A drone's motor pod sits on the end of a 35 mm arm tube; the pod forms the lower half of the grip and this part the upper. Take the motor's shaft and the tube's axis as datum. The pod's half is 40 mm wide and starts 90 mm from the shaft; its ears are level with the axis, 54 mm wide, from 84 to 62 mm, with M3 threads at 79 and 69 mm, 23.5 mm to either side. A 3 mm blind rivet, set from below 74 mm from the shaft, fixes the pod to the tube. The tube ends 52 mm from the shaft, and the motor's bell turns within 45 mm of it. At 150 N of lift the tube pushes up with about 205 N at the end away from the shaft. Vibration, hosing and chemicals are constant. The yearly number is 1,800.

A half round with two ears has the same section all along, so 1,800 a year can be sawn from one extruded profile. Only ears, slots and holes are then milled. 6061 extrudes well and is strong enough for 205 N.

The arch is 2.5 mm thick over the 35 mm bore, so it matches the pod's 40 mm width. Its ears are 3.5 mm thick and begin 0.5 mm above the axis. That gap lets the screws pinch the tube before metal meets metal.

The arch is 43 mm long, from 90 to 47 mm off the shaft. It covers the tube's end and stays 2 mm clear of the turning bell. The ears are cut back to 22 mm, the length of the pod's own, with four 3.4 mm holes. Beyond them a 0.5 mm lip stays along each foot of the arch, which keeps the cutter off the round; there the part is 41 mm wide. Two cross slots and a 2.5 mm hole pierce the crown.

CAD program (CadQuery, mm):

```python
"""Pod clamp."""

import math

import cadquery as cq

CLEAR = {3: 3.4, 4: 4.5, 5: 5.5}  # clearance holes
TUBE_D = 35
SOCKET_D = 40
CUTTER_R = 2.6
POD_END = -90
POD_NECK = -62
EAR_W = 54
EAR_Y = 23.5
CLAMP_SCREW_XS = (-79, -69)
CLAMP_GAP = 0.5
CLAMP_END = -47
EAR_FROM, CLAMP_EAR_T, CLAMP_SLOT, CLAMP_HOLE = -84, 3.5, (22, 3.4), 2.5
POD_RIVET_X = sum(CLAMP_SCREW_XS) / 2  # the crown's hole lies straight above the pod's rivet
CLAMP_SCREWS = [(x, y) for x in CLAMP_SCREW_XS for y in (-EAR_Y, EAR_Y)]


def clamp_barrel():
    ear_top = CLAMP_GAP + CLAMP_EAR_T
    outer = math.sqrt((SOCKET_D / 2) ** 2 - ear_top**2)
    inner = math.sqrt((TUBE_D / 2) ** 2 - CLAMP_GAP**2)
    return (
        cq.Workplane("YZ", origin=(POD_END, 0, 0))
        .moveTo(inner, CLAMP_GAP)
        .lineTo(EAR_W / 2, CLAMP_GAP)
        .lineTo(EAR_W / 2, ear_top)
        .lineTo(outer, ear_top)
        .threePointArc((0, SOCKET_D / 2), (-outer, ear_top))
        .lineTo(-EAR_W / 2, ear_top)
        .lineTo(-EAR_W / 2, CLAMP_GAP)
        .lineTo(-inner, CLAMP_GAP)
        .threePointArc((0, TUBE_D / 2), (inner, CLAMP_GAP))
        .close()
        .extrude(CLAMP_END - POD_END)
        .edges("|X")
        .filter(lambda e: e.Center().z > 2 * CLAMP_GAP and abs(e.Center().y) < SOCKET_D / 2)
        .fillet(0.8)
    )


def clamp_plan():
    """Seen from above, the ears are shorter than the barrel."""
    middle = cq.Workplane("XY", origin=((EAR_FROM + POD_NECK) / 2, 0, 0))
    ears = middle.rect(POD_NECK - EAR_FROM, EAR_W).extrude(SOCKET_D).edges("|Z").fillet(3)
    return (
        cq.Workplane("XY", origin=((EAR_FROM + POD_NECK) / 2, 0, 0))
        .rect(2 * (CLAMP_END - POD_END), SOCKET_D + 1)
        .extrude(SOCKET_D)
        .union(ears)
        .edges("|Z")
        .filter(lambda e: POD_END < e.Center().x < CLAMP_END and abs(e.Center().y) < SOCKET_D / 2 + 1)
        .fillet(CUTTER_R)
    )


slots = (
    cq.Workplane("XY")
    .pushPoints([(x, 0) for x in CLAMP_SCREW_XS])
    .slot2D(*CLAMP_SLOT, angle=90)
    .extrude(SOCKET_D)
)
screw_holes = cq.Workplane("XY").pushPoints(CLAMP_SCREWS).circle(CLEAR[3] / 2).extrude(SOCKET_D)
crown_hole = cq.Workplane("XY").pushPoints([(POD_RIVET_X, 0)]).circle(CLAMP_HOLE / 2).extrude(SOCKET_D)

result = clamp_barrel().intersect(clamp_plan()).cut(slots).cut(screw_holes).cut(crown_hole)
```
